- Job: hold 100 nylon bristles and turn them. Two cores stand end to end on one shaft.
- Datum: the lower end; length 120 mm.
- Inside: a 49.5 mm shaft. A key 8 mm wide and 80 mm long, centred at 60 mm, stands out to a radius of 27.75 mm, 90 degrees from the first bristle row.
- Bristles: 2.5 mm thick, ten rows of ten, the first at 3 mm and then every 12 mm. Each ends inside in a head 4 mm across and 1.8 mm high, which must clear the shaft.
- Outside: a thin sleeve of 84 mm bore, to be held concentric. Its openings are centred at the bristles' heights.
- Torque: 22.5 N m on each core.
- Seawater, and a deck at up to 55 °C.
- Bristles must be replaceable. 40 cores a year.

PVC takes up little water, so bore and holes keep their size, and it drills cleanly a hundred times over. At 40 a year I turn it from hollow bar and drill it in an indexing jig.

The body is 68 mm outside and 50 mm inside. Internal grooves 54 mm across and 5 mm wide hide the heads: 2 mm deep for 1.8 mm heads, with 7 mm of PVC left to hold them. The lowest groove runs out at the end. At 120 mm long, the core can be grooved from both ends. Bristle holes are 2.6 mm, because nylon swells.

Two collars of 83.6 mm, each 3 mm wide, carry the sleeve midway between bristle rings, so a full-diameter body is not needed.

The broached keyway is 8.2 mm wide. The torque puts about 850 N on the key's flank. The grooves interrupt that flank and leave about 116 mm², so the PVC sees 7 MPa.

The part in build123d (millimetres):

```python
"""Core."""

from build123d import *

EDGE = 0.5  # broken edge
ROWS = 10
RINGS = 20
RING_PITCH = 12
FIRST_RING = 3  # above the core's lower end
SLEEVE_D = 86
SLEEVE_T = 1
CORE_D = 68
CORES = 2  # each is short enough to be bored and grooved from its ends
CORE_RINGS = RINGS // CORES
CORE_L = CORE_RINGS * RING_PITCH  # the lower one runs to the sleeve's end, to root the lowest bristles
CORE_BORE = 50
COLLAR_D = SLEEVE_D - 2 * SLEEVE_T - 0.4  # carries the sleeve, whose blank and seam move its bore by 0.2 at most
COLLAR_W = 3
COLLAR_RINGS = (0.5, 8.5)  # midway between rings of bristles
ROOT_D = 2.6  # leaves the nylon room to swell
GROOVE_D = 54
GROOVE_W = 5
KEY_W = 8
KEY_ANGLE = 90  # from the first row of bristles
KEYWAY_W = KEY_W + 0.2
KEYWAY_R = CORE_BORE / 2 + 3.3
UP = (Align.CENTER, Align.CENTER, Align.MIN)


def band(d, z0, z1, bore=0):
    """Half the section of a round length between two heights, to be revolved about Z."""
    with BuildSketch(Plane.XZ, mode=Mode.PRIVATE) as half:
        with Locations((bore / 2, z0)):
            Rectangle((d - bore) / 2, z1 - z0, align=Align.MIN)
    return half.sketch


def rims(part, *places):
    """The round edges at each (diameter, height)."""
    circles = part.edges().filter_by(GeomType.CIRCLE)
    return [e for e in circles for d, z in places if abs(2 * e.radius - d) < 1e-3 and abs(e.arc_center.Z - z) < 1e-3]


def ring_z(ring):
    """Height of a ring of bristles above the core's lower end."""
    return FIRST_RING + ring * RING_PITCH


def radial(angle, r, z):
    """A plane r out from the axis that faces outward, with its Y up."""
    return Plane(Rot(0, 0, angle) * Pos(r, 0, z) * Plane.YZ.location)


with BuildPart() as core:
    revolve(band(CORE_D, 0, CORE_L, CORE_BORE))
    for ring in COLLAR_RINGS:
        revolve(band(COLLAR_D, ring_z(ring) - COLLAR_W / 2, ring_z(ring) + COLLAR_W / 2, CORE_D))
    revolve(band(GROOVE_D, 0, FIRST_RING + GROOVE_W / 2), mode=Mode.SUBTRACT)  # the lowest groove is open to the end
    for ring in range(1, CORE_RINGS):
        revolve(band(GROOVE_D, ring_z(ring) - GROOVE_W / 2, ring_z(ring) + GROOVE_W / 2), mode=Mode.SUBTRACT)
    chamfer(rims(core, (CORE_BORE, CORE_L), *[(COLLAR_D, ring_z(ring) + COLLAR_W / 2) for ring in COLLAR_RINGS]), EDGE)
    with Locations(radial(KEY_ANGLE, 0, CORE_L / 2)):
        Box(KEYWAY_W, CORE_L, KEYWAY_R, align=UP, mode=Mode.SUBTRACT)
    with Locations(*[radial(row * 360 / ROWS, CORE_BORE / 2, ring_z(ring)) for row in range(ROWS) for ring in range(CORE_RINGS)]):
        Cylinder(ROOT_D / 2, (COLLAR_D - CORE_BORE) / 2, align=UP, mode=Mode.SUBTRACT)

result = core.part
```
